The autopilot and radios of a 25 kg drone come out as one unit for service. This part carries them. Positions are from the middle of its front edge, y aft.

- It slides in from the front between two grooved rails. The grooves are 153.2 mm apart at their bottoms and 2.6 mm high; the rails' inner edges are 143.8 mm apart.
- Two M3 threads in a crossbar, at x ±24, y 6, hold it.
- Autopilot on its pad: 44 × 84 mm, centred at y 124.
- Two receivers: 22 × 42 mm, centred at x ±36, y 143.
- Radio: 56 × 24 mm, centred at y 62.
- The equipment weighs 118 g and is stuck down; flight loads reach 3.8 g.
- It must not conduct, and should be light.
- Yearly need: 150.

At 3.8 g the equipment presses with only 0.118 × 9.81 × 3.8 = 4.4 N, so a flat plate is enough. Phenolic laminate of 2 mm insulates, and a router with a 3 mm cutter and dust extraction cuts it complete, with no bends. A laser would char the edges, and char conducts.

The plate is 152 × 170 mm. That leaves 0.6 mm of play at each side and in the grooves' height, and about 4 mm of each edge rests on its rail. Corners of 6 mm radius help it enter.

Three windows take out what carries nothing: one of 124 × 28 mm ahead of the radio, and two of 32 × 60 mm beside radio and autopilot. They save about 20 g, and every unit keeps its full footprint. Their 8 mm corners avoid sharp notches. Two 3.4 mm holes at the front edge take the M3 screws, where a hand reaches them first.

The model, in FreeCAD:

```python
"""Avionics tray."""

import FreeCAD as App
import Part
from FreeCAD import Vector

CLEAR = {2: 2.2, 3: 3.4, 4: 4.5, 5: 5.5}  # clearance holes
TRAY = (152, 170, 2)
TRAY_SCREW = (24, 6)
TRAY_WINDOWS = [(-62, 62, 14, 42), (-66, -34, 52, 112), (34, 66, 52, 112)]


def oblong(x0, x1, y0, y1, radius, thick):
    """A rounded rectangle between its four edges, symmetric about z = 0."""
    box = Part.makeBox(x1 - x0, y1 - y0, thick, Vector(x0, y0, -thick / 2))
    corners = [e for e in box.Edges if e.BoundBox.ZLength > thick / 2]
    return box.makeFillet(radius, corners)


TRAY_SCREWS = [(way * TRAY_SCREW[0], TRAY_SCREW[1]) for way in (1, -1)]

plate = oblong(-TRAY[0] / 2, TRAY[0] / 2, 0, TRAY[1], 6, TRAY[2])
for edges in TRAY_WINDOWS:
    plate = plate.cut(oblong(*edges, 8, 2 * TRAY[2]))
for x, y in TRAY_SCREWS:
    plate = plate.cut(Part.makeCylinder(CLEAR[3] / 2, 2 * TRAY[2], Vector(x, y, -TRAY[2])))

result = plate
Part.show(result)
```
